This is the fixed part of a propeller motor: it carries the stator and the bearings on an aircraft's arm. Heights in mm from the arm's top face.

- Arm: 10 thick, 38 wide under the motor and ending 19 beyond its axis, solid but for an 11 hole on the axis and M4 clearance holes on a 25 square; M4 x 16 screws come from below.
- Two bearings, 15 outside and 5 wide, at heights 3 to 8 and 26 to 31. The faces that locate their outer rings must each hold ±0.02.
- Between the bearings turns a spacer of 8 mm diameter.
- Stator: bore 20.04, core from height 12 to 28, bonded on. Its winding reaches down to 7.5, and three 3.5 mm leads leave toward the aircraft's middle.
- A rotor of 46 bore turns round the stator, from height 10 up.
- Load: 62 N upward, 1.5 N m about the axis.
- Cooling air must pass. 8,000 a year.

The bearings, the stator and the axis have to agree, so the base is turned from 6061 aluminium bar and then milled, tapped and anodised.

A tube of 20 mm outside carries the stator, which rests on a 23 mm shoulder at height 12. The bearing seats are 14.99 mm, a light press on 15 mm rings, and leave at least 2.5 mm of wall. Between them the bore narrows to 13 mm. That makes the two shoulders for the outer rings and clears the spacer by 2.5 mm all round. Upward thrust reaches the lower shoulder through the lower bearing, so no glue carries it.

The flange is 44 mm across and 6 mm thick. That gives the M4 x 16 screws 6 mm of thread above a 10 mm arm and leaves 1.5 mm under the winding. Three 14 x 6 mm windows save nearly 4 g, but pass no air, since the arm covers them whole. On the fourth side a 13 mm notch, open to the edge, lets the leads out. The cooling air leaves all round, through the 4 mm between the flange's top and the rotor: π x 44 x 4, about 550 mm².

The part in CadQuery (millimetres):

```python
"""Motor base."""

import cadquery as cq

MOTOR_SQUARE = 25
BASE_D, BASE_T = 44, 6
BASE_WINDOW_R, BASE_WINDOW, LEAD_NOTCH = 16, (14, 6), 13
SHOULDER_D, TUBE_D, TUBE_TOP, TUBE_BORE = 23, 20, 31, 13
BEARING_OD = 15
BEARING_W = 5
BEARING_Z = (3, TUBE_TOP - BEARING_W)
STATOR_Z = 12
BEARING_SEAT = BEARING_OD - 0.01  # N7
LEAD_IN = 0.4


def profile(points):
    """A half section of (radius, height), to revolve about z."""
    return cq.Workplane("XZ").polyline(points).close()


seat, bore, tube, c = BEARING_SEAT / 2, TUBE_BORE / 2, TUBE_D / 2, LEAD_IN
lower, upper = BEARING_Z[0] + BEARING_W, BEARING_Z[1]
base = profile([(seat + c, 0), (BASE_D / 2 - c, 0), (BASE_D / 2, c), (BASE_D / 2, BASE_T - c), (BASE_D / 2 - c, BASE_T),
                (SHOULDER_D / 2, BASE_T), (SHOULDER_D / 2, STATOR_Z), (tube, STATOR_Z), (tube, TUBE_TOP - c), (tube - c, TUBE_TOP),
                (seat + c, TUBE_TOP), (seat, TUBE_TOP - c), (seat, upper), (bore, upper), (bore, lower), (seat, lower), (seat, c)]
               ).revolve(360, (0, 0, 0), (0, 1, 0))

windows = (
    cq.Workplane("XY")
    .polarArray(BASE_WINDOW_R, -90, 180, 3)
    .slot2D(*BASE_WINDOW, angle=90)
    .extrude(BASE_T)
)
notch = (
    cq.Workplane("XY")
    .center(BASE_WINDOW[1] / 2 - BASE_WINDOW_R - BASE_D / 4, 0)
    .rect(BASE_D / 2, LEAD_NOTCH)
    .extrude(BASE_T)
    .edges("|Z")
    .fillet(3)
)
screws = (
    cq.Workplane("XY")
    .rect(MOTOR_SQUARE, MOTOR_SQUARE, forConstruction=True)
    .vertices()
    .circle(2)
    .extrude(BASE_T)
)

result = base.cut(windows).cut(notch).cut(screws)
```
